Needed 200 times a year: the left wall of a bench filler's cabinet, welded into a bent shell of 1.5 mm stainless sheet that forms face, roof and a rear lip. From the wall's outer face (x inward), the cabinet's face (y) and the bench (z), the roof's underside is at z = 396.5, with an inside bend radius of 8 front and rear, and the lip covers y = 178.5 to 180 down to z = 360. At its foot the face has a return too, which covers z = 27 to 28.5 back to y = 14, with an inside bend radius of 1.5. The base plate's top is at z = 25, with M5 screws from below at x = 11, y = 30 and 128. A door at y = 180 takes M4 screws at x = 11, z = 50, 195 and 340. The wall carries an 80 mm fan at y = 90, z = 315 (four M4, 71.5 square, which also hold a filter grille over the opening outside), a mains inlet at y = 145, z = 80 (body 27 × 47, M3 screws 40 apart in y) and a Ø16 socket at y = 70, z = 70. Three M4 studs are welded to its inside: one for the protective earth at y = 135, z = 150, and two for cable clips at y = 146, z = 215 and y = 100, z = 244.

The wall is welded to stainless, so it is the same 1.5 mm 304. It is laser-cut with all its openings and then bent twice.

One return lies on the base and one behind the door, each 18 mm wide. That puts the screws, at x = 11, about 7 mm from the free edge and clear of the bend, with room for clinch nuts. The floor return stops short of both corners: at the rear so that the two bends don't meet, and in front, at y = 15, to clear the face's return. The rear return ends at z = 359.5, half a millimetre under the shell's lip, and the two form one flat frame for the door.

The upper corners are rounded to 8, so that the edge follows the shell's bends and leaves a close seam to weld. The fan blows through a 76 mm hole, which leaves metal round its four screws. The studs are bought and welded on after bending, so the model leaves them out.

The model, in OpenSCAD:

```openscad
// Left side.

$fn = 96;
eps = 0.01;

function pair(middle, pitch) = [middle - pitch / 2, middle + pitch / 2];
function row(middle, pitch, count) =
    [for (k = [0 : count - 1]) middle + (k - (count - 1) / 2) * pitch];
function arc(centre, r, from, to, steps = $fn / 4) =
    [for (k = [0 : steps]) let (a = from + (to - from) * k / steps)
        centre + r * [cos(a), sin(a)]];

CLEAR_3 = 3.4;
CLEAR_4 = 4.5;
CLINCH_4 = 5.4;  // shanks of self-clinching nuts
CLINCH_5 = 6.4;
PLATE = 10;  // thickness of the base plate
WIDTH = 600;
DEPTH = 180;
FOOT_H = 15;
BASE_TOP = FOOT_H + PLATE;
SKIN = 1.5;
TOP = 398;
TOP_R = 8;
FACE_GAP = 2;
FLANGE = 18;  // returns at the floor and round the door
LIP = 38;
SILL = 14;  // the face's return
SILL_Z = BASE_TOP + FACE_GAP;
FLANGE_XS = pair(0, 578);
FLOOR_SCREW_YS = [30, 128];
DOOR_SIDE_ZS = row(195, 145, 3);
VENT_Y = 90;
VENT_Z = 315;
VENT_D = 76;
FAN_PITCH = 71.5;
// IEC 60320 C14 inlet
INLET_Y = 145;
INLET_Z = 80;
INLET_W = 27.5;
INLET_H = 47.5;
INLET_PITCH = 40;
// foot switch socket
PEDAL_Y = 70;
PEDAL_Z = 70;

bend = 2 * SKIN;  // outer radius of a fold
step = TOP - LIP - 0.5;
toe = SILL + 1;
flange_x = WIDTH / 2 - FLANGE_XS[1];

// The section of a folded return, with its outer corner at the origin.
module strip() {
    polygon(concat(
        [[FLANGE, 0], [FLANGE, SKIN]],
        arc([bend, bend], bend - SKIN, 270, 180),
        [[SKIN, 10], [0, 10]],
        arc([bend, bend], bend, 180, 270)
    ));
}

module wall() {
    rotate([90, 0, 90])
        linear_extrude(SKIN)
            polygon(concat(
                [[SKIN, SILL_Z + bend], [bend, SILL_Z + SKIN],
                 [toe, SILL_Z + SKIN], [toe, BASE_TOP + bend],
                 [DEPTH - bend, BASE_TOP + bend], [DEPTH - bend, step],
                 [DEPTH - bend - 1, step], [DEPTH - bend - 1, step + 2],
                 [DEPTH - SKIN, step + 2]],
                arc([DEPTH - SKIN - TOP_R, TOP - SKIN - TOP_R], TOP_R, 0, 90),
                arc([SKIN + TOP_R, TOP - SKIN - TOP_R], TOP_R, 90, 180)
            ));
}

module floor_return() {
    translate([0, DEPTH - FLANGE, BASE_TOP])
        rotate([90, 0, 0])
            linear_extrude(DEPTH - FLANGE - toe)
                strip();
}

module door_return() {
    translate([0, DEPTH, BASE_TOP + 2 * bend])
        linear_extrude(step - BASE_TOP - 2 * bend)
            mirror([0, 1])
                strip();
}

// A cutter through one sheet, along z from the origin.
module hole(d) {
    translate([0, 0, -eps])
        cylinder(d = d, h = SKIN + 2 * eps);
}

module wall_hole(d, y, z) {
    translate([0, y, z])
        rotate([0, 90, 0])
            hole(d);
}

// The wall with its returns and air opening; its outer face lies at x = 0.
module cabinet_side(vent_y, vent_z) {
    difference() {
        union() {
            wall();
            floor_return();
            door_return();
        }
        for (y = FLOOR_SCREW_YS)
            translate([flange_x, y, BASE_TOP])
                hole(CLINCH_5);
        for (z = DOOR_SIDE_ZS)
            translate([flange_x, DEPTH, z])
                rotate([90, 0, 0])
                    hole(CLINCH_4);
        wall_hole(VENT_D, vent_y, vent_z);
        for (y = pair(vent_y, FAN_PITCH), z = pair(vent_z, FAN_PITCH))
            wall_hole(CLEAR_4, y, z);
    }
}

difference() {
    cabinet_side(VENT_Y, VENT_Z);
    translate([-eps, INLET_Y - INLET_W / 2, INLET_Z - INLET_H / 2])
        cube([SKIN + 2 * eps, INLET_W, INLET_H]);
    for (y = pair(INLET_Y, INLET_PITCH))
        wall_hole(CLEAR_3, y, INLET_Z);
    wall_hole(16.2, PEDAL_Y, PEDAL_Z);  // GX16 socket
}
```
